If a gantry's drive fails, something solid must end its travel. The bridge weighs 32 kg with all it carries and runs at 0.5 m/s, which is 4 J if one side lands first.

The stop stands on a 12 mm aluminium base with two M6 through threads, 24 apart across the travel. Heights are from the base. The bridge's saddle arrives with a flat end face from 28 to 44 high. A rubber buffer, 15 across and 10 long with an M4 stud of 10, meets it at mid-height and gives about 5 mm. A guide rail runs beside the stop, its near side 29.5 from the middle of the screw pair. Hoses pass overhead at 53, and screw heads must stay below them.

One design should serve both ends and both sides, four to a machine, so 600 a year.

Stopping 4 J in 5 mm of rubber peaks at about 2 x 4 / 0.005 = 1,600 N, 36 above the base. That is 58 N m trying to tip the block over.

I saw it from 40 x 15 bright flat bar in S235, stood on end, 44 high. Two M6 screws go down through its full height into the base. The block tips about its edge, 7.5 from the screws. At some 9 kN of preload each they hold 135 N m, more than twice what is needed. Screw heads end at 50, under the hoses.

The buffer's M4 thread is at 36, the middle of the saddle's face, and midway between the screw holes. It runs right through the 15 mm, so the buffer fits from either side and one block serves all four places. Sawing, drilling and tapping are the only cuts, and zinc plating keeps off rust.

The model, in build123d:

```python
"""Y stop."""

from functools import cache
from build123d import *

CLEARANCE = {3: 3.4, 4: 4.5, 5: 5.5, 6: 6.6, 8: 9}  # ISO 273, medium
COUNTERBORE = {3: 6.5, 4: 8, 5: 9.5, 6: 11, 8: 14.5}
RAIL15_H = 28
Y_SADDLE_T = 16
Y_STOP = (40, 15, 44)
Y_STOP_HOLES = 24
Y_BUFFER_H = RAIL15_H + Y_SADDLE_T / 2


def pair(pitch, at=(0, 0)):
    """Two points side by side."""
    return [(at[0] + s * pitch / 2, at[1]) for s in (-1, 1)]


def frame(origin, x, z):
    return Plane(origin, x_dir=x, z_dir=z).location


def on(side, level, points=((0, 0),)):
    """Places on the face that looks toward side, z outward; the points give the other two coordinates in the order x, y, z."""
    k, out = "XYZ".index(side[1]), int(side[0] + "1")
    normal = tuple(out * (i == k) for i in range(3))
    return [frame((*p[:k], level, *p[k:]), (0, 1, 0) if k == 0 else (1, 0, 0), normal) for p in points]


CUT = Mode.SUBTRACT
DOWN = (Align.CENTER, Align.CENTER, Align.MAX)


def about(size, middle=0):
    return middle - size / 2, middle + size / 2


def block(xs, ys, zs, mode=Mode.ADD):
    with Locations((min(xs), min(ys), min(zs))):
        Box(*(abs(b - a) for a, b in (xs, ys, zs)), align=Align.MIN, mode=mode)


def bore(places, d, depth):
    """A through hole, or one with a flat floor."""
    with Locations(*places):
        Cylinder(d / 2, depth, align=DOWN, mode=CUT)


def tap_through(places, size, depth):
    bore(places, size, depth)


def clear(places, size, depth, sink=0):
    """A clearance hole for a screw, counterbored by sink."""
    bore(places, CLEARANCE[size], depth)
    if sink:
        bore(places, COUNTERBORE[size], sink)


@cache
def make_y_stop():
    with BuildPart() as part:
        width, t, height = Y_STOP
        block(about(width), about(t), (0, height))
        clear(on("+Z", height, pair(Y_STOP_HOLES)), 6, height)
        tap_through(on("+Y", t / 2, [(0, Y_BUFFER_H)]), 4, t)
    return part.part


result = make_y_stop()
```
